Design the cover over the base of a countertop rice machine, on which the customer's bowl stands. Heights are from the table, y runs to the rear from the machine's centre. Underneath lies a steel plate, 382 mm wide from y -212 to 257, top at 17 mm. It offers M4 threads at (±118, -23), and 4.2 mm screws come up through it at (±122, -150) and (±182, 190). A column with 3 mm walls stands on the rear part from 46 mm up: 350 mm wide, y 3 to 245, corners of 20 mm, closed behind by a separate panel. Mains parts 30 mm high on the plate reach up into it. Bowls have feet up to 130 mm across, centred near y -130. Two people lift the 32 kg machine here, one hand each side at y 88. There the plate is cut back to x ±169 over a length of 100 mm, so the fingers lift by the cover. Wet rice is wiped off daily; 1,200 are needed a year.

The deck needs a wipeable top, a place for the bowl and hidden fixings in one skin, which at this volume means an injection moulding. ABS V0 suits a cover close to mains parts. Walls are 3 mm.

The bowl's recess is 10 mm deep, with a floor 154 mm across. Its sides rise over 18 mm and it is open in front, so a cloth pushes rice straight out.

Behind it, a plinth rises in a 10.5 mm round to 46 mm. A lip 5 mm high inside the column's walls locates them. The middle of the plinth is open, since the mains parts stand higher than the deck.

Four bosses take the screws from below. Two 11 mm wells take M4 screws from above and can be plugged.

Each side wall has a notch 94 mm wide for the fingers. Lifting brings 157 N to each side; the screw behind the grip takes about half of it, some 80 N.

CAD program (build123d, mm):

```python
"""Base deck."""

from functools import cache
from math import cos, radians, sin, tan
from build123d import *

WALL, THIN_WALL, RIB = 3.0, 2.5, 2.0
DRAFT = tan(radians(0.7))
BOSS_D, PILOT_D = 8.6, 3.3  # for 4.2 tapping screws
CLEAR = {3: 3.4, 4: 4.5, 5: 5.5, 6: 6.6}
PLATE = 3.0
DECK_PLAN = (197, -218, 263, 760, 49, 37)
FOOT_H = 14
PLATE_TOP = FOOT_H + PLATE
DECK_TOP, PLINTH_TOP, PLINTH_R, LIP_H = 35, 46, 10.5, 5
RECESS_Y, RECESS_R, RECESS_SLOPE, RECESS_FLOOR, RECESS_FLARE = -130, 95, 18, 25, 10
GRIP_Y, GRIP_LENGTH, GRIP_TOP = 88, 94, 27
DECK_WELLS = [(x, -23) for x in (-118, 118)]
DECK_BOSSES = [(-122, -150), (122, -150), (-182, 190), (182, 190)]
WELL_D = 11
COLUMN_HALF, COLUMN_FRONT, COLUMN_REAR, COLUMN_R = 175, 3, 245, 20
BAY_HALF = COLUMN_HALF - COLUMN_R
UP = (Align.CENTER, Align.CENTER, Align.MIN)


def level(z):
    return Plane.XY.offset(z)


def plan(sizes, z, inset=0.0, front_inset=None):
    """A cover's outline from above: straight sides and back, a bowed front and four round corners."""
    half, front, rear, bow, front_r, rear_r = sizes
    ahead = inset if front_inset is None else front_inset
    with BuildSketch(level(z)) as outline:
        with Locations((0, rear - inset)):
            Rectangle(2 * (half - inset), 600, align=(Align.CENTER, Align.MAX))
        with Locations((0, front + ahead + bow - inset)):
            Circle(bow - inset, mode=Mode.INTERSECT)
        fillet(outline.vertices().group_by(Axis.Y)[0], max(front_r - inset, 3))
        fillet(outline.vertices().group_by(Axis.Y)[-1], max(rear_r - inset, 3))
    return outline.sketch


def oblong(half, front, rear, radius, z, inset=0.0):
    with BuildSketch(level(z)) as outline:
        with Locations((0, (front + rear) / 2)):
            RectangleRounded(2 * (half - inset), rear - front - 2 * inset, radius - inset)
    return outline.sketch


def drafted(sizes, z0, z1, inset=0.0, lean=DRAFT):
    """A block on an oblong that narrows from z0 to z1; a negative lean widens it."""
    with BuildPart() as block:
        loft([oblong(*sizes, z0, inset), oblong(*sizes, z1, inset + lean * abs(z1 - z0))], ruled=True)
    return block.part


def boss(start, way, length, d=BOSS_D, lean=DRAFT):
    """A drafted round boss, from its free end toward its root."""
    return Solid.make_cone(d / 2, d / 2 + lean * length, length, Plane(start, z_dir=way))


def pilot_hole(start, way, length, d=PILOT_D):
    """A cored hole for a tapping screw; it has its size halfway along the thread."""
    lean = 0.8 * DRAFT
    return boss(start, way, length, d + 2 * lean * min(length / 2, 5), -lean)


def rod(start, way, length, d):
    return Solid.make_cylinder(d / 2, length, Plane(start, z_dir=way))


def rounded_polygon(plane, corners, inset=0.0):
    """A polygon of (u, v) or (u, v, radius) corners, drawn in by inset."""
    with BuildSketch(plane) as outline:
        Polygon(*[c[:2] for c in corners], align=None)
        for c in (c for c in corners if len(c) > 2):
            fillet(outline.vertices().sort_by_distance((*c[:2], 0))[0], c[2])
        if inset:
            offset(amount=-inset, kind=Kind.INTERSECTION)
    return outline.sketch


COLUMN_PLAN = (COLUMN_HALF, COLUMN_FRONT, COLUMN_REAR, COLUMN_R)


def recess_outline(z, inset):
    r, flare = RECESS_R - inset, radians(RECESS_FLARE)
    x, y = r * cos(flare), RECESS_Y + r * sin(flare)
    with BuildSketch(level(z)) as outline:
        with BuildLine():
            ThreePointArc((x, y), (0, RECESS_Y + r), (-x, y))
            Polyline((-x, y), (-x - (y + 240) * tan(flare), -240), (x + (y + 240) * tan(flare), -240), (x, y))
        make_face()
    return outline.sketch


@cache
def deck_body(inset=0.0):
    """The base deck as a solid: slab, plinth and bowl recess. With an inset, the room under it."""
    top, rise = DECK_TOP - inset, DECK_TOP - RECESS_FLOOR
    with BuildPart() as body:
        loft([plan(DECK_PLAN, FOOT_H - bool(inset), inset), plan(DECK_PLAN, top, inset + 0.75)], ruled=True)
        fillet(body.edges().group_by(Axis.Z)[-1], 4.5 - inset)
        add(drafted(COLUMN_PLAN, top, PLINTH_TOP + 10, inset - 0.15))
        fillet([e for e in body.edges().filter_by_position(Axis.Z, top - 0.01, top + 0.01) if abs(e.center().X) < COLUMN_HALF + 1 and -1 < e.center().Y < COLUMN_REAR + 1], PLINTH_R + inset)
        split(bisect_by=level(PLINTH_TOP - inset), keep=Keep.BOTTOM)
        loft([recess_outline(RECESS_FLOOR - inset, RECESS_SLOPE - inset / 4), recess_outline(top + rise / 5, -RECESS_SLOPE / 5 - inset / 4)], ruled=True, mode=Mode.SUBTRACT)
    return body.part


def grip_notch():
    y0, y1 = GRIP_Y - GRIP_LENGTH / 2, GRIP_Y + GRIP_LENGTH / 2
    return rounded_polygon(Plane.YZ, [(y0 - 2, FOOT_H - 2), (y1 + 2, FOOT_H - 2), (y1 - 13, GRIP_TOP, 8), (y0 + 13, GRIP_TOP, 8)])


@cache
def make_base_deck():
    with BuildPart() as deck:
        add(deck_body())
        add(deck_body(WALL), mode=Mode.SUBTRACT)
        # The lip that locates the column's covers, open behind for the rear panel
        add(drafted(COLUMN_PLAN, PLINTH_TOP - 1, PLINTH_TOP + LIP_H, WALL + 0.6))
        with Locations((0, COLUMN_REAR, PLINTH_TOP)):
            Box(2 * BAY_HALF + 10, 40, 10, align=UP, mode=Mode.SUBTRACT)
        add(drafted(COLUMN_PLAN, PLINTH_TOP + LIP_H + 1, DECK_TOP - 10, 2 * WALL), mode=Mode.SUBTRACT)
        extrude(grip_notch(), amount=DECK_PLAN[0] + 1, both=True, mode=Mode.SUBTRACT)
        for x, y in DECK_BOSSES:
            add(boss((x, y, PLATE_TOP), (0, 0, 1), DECK_TOP - PLATE_TOP - 0.9))
            add(pilot_hole((x, y, PLATE_TOP), (0, 0, 1), DECK_TOP - PLATE_TOP - WALL), mode=Mode.SUBTRACT)
        for x, y in DECK_WELLS:
            add(boss((x, y, PLATE_TOP), (0, 0, 1), DECK_TOP - PLATE_TOP - 1, WELL_D + 2 * RIB))
            add(boss((x, y, DECK_TOP), (0, 0, -1), DECK_TOP - PLATE_TOP - THIN_WALL, WELL_D, -DRAFT), mode=Mode.SUBTRACT)
            add(rod((x, y, PLATE_TOP), (0, 0, 1), 5, CLEAR[4]), mode=Mode.SUBTRACT)
    return deck.part


result = make_base_deck()
```
